Nearly all of a drone's pod hangs on one bolt in the middle of the wing. The bolt passes through a metal block, and a pair of these beams, one ahead of the block and one behind, carries the load out to the wing's ribs.

- Block: 32 mm wide across the aircraft, with M4 threads at y = ±11.
- Ribs: four, each 3 mm thick, centred at y = ±111.35 and ±130.65. Slots may be cut in them, up to 17 mm high.
- Room between the wing's skins: 14 mm above and below the line of the screws.
- Load: 450 N at the bolt at 3 g, shared by the two beams.
- Dry interior, with vibration from a petrol engine.
- 300 beams a year.

Each beam takes 225 N in the middle, with the inner ribs 222.7 mm apart. At the screws the pair carries 225 x 0.1 = 22.5 N m. With a section of 24 x 3 mm, less a 4.2 mm hole, that gives 39 MPa. Plywood of this size would be near its limit, so I use 6061-T6 sheet, laser-cut and tumbled.

The full 24 mm height runs between the inner ribs. Beyond that, tenons 16 mm high pass through both ribs on each side and end flush with the outer ones, 264.3 mm over all. Two ribs per side share the load and hold the beam's end in line. The shoulders, 219.55 mm apart, centre it between the inner ribs.

Six 12 mm holes lighten the web on its middle line, where bending stress is low; at the innermost one it is about 31 MPa.

The part in build123d (millimetres):

```python
"""Front web. Nearly the whole pod hangs on the front wing bolt. Two of these are screwed to its hard point, and pass through both root ribs on each side.

Drawn flat: x here is the aircraft's y, from its middle, and y is up from the line of the screws.
"""

from build123d import *

BOND = 0.15  # glue line between a skin and what is bonded in it
RIB = 3
REAR_BOLT_Y = 121
BAR = 16  # square bar of the hard points and frame posts
RIB_STAND = BAR / 2 + BOND + RIB / 2  # a rib either side of each hard point off the centre line
FRONT_WEB_H = 24
FRONT_WEB_T = 3
FRONT_WEB_TENON = 16
WEB_SCREW_Y = 11

with BuildPart() as web:
    with BuildSketch():
        Rectangle(2 * (REAR_BOLT_Y - RIB_STAND) - RIB - BOND, FRONT_WEB_H)
        Rectangle(2 * (REAR_BOLT_Y + RIB_STAND) + RIB, FRONT_WEB_TENON)
        with Locations(*((way * x, 0) for x in (42, 66, 90) for way in (1, -1))):
            Circle(6, mode=Mode.SUBTRACT)
        with Locations((WEB_SCREW_Y, 0), (-WEB_SCREW_Y, 0)):
            Circle(2.1, mode=Mode.SUBTRACT)
    extrude(amount=FRONT_WEB_T / 2, both=True)

result = web.part
```
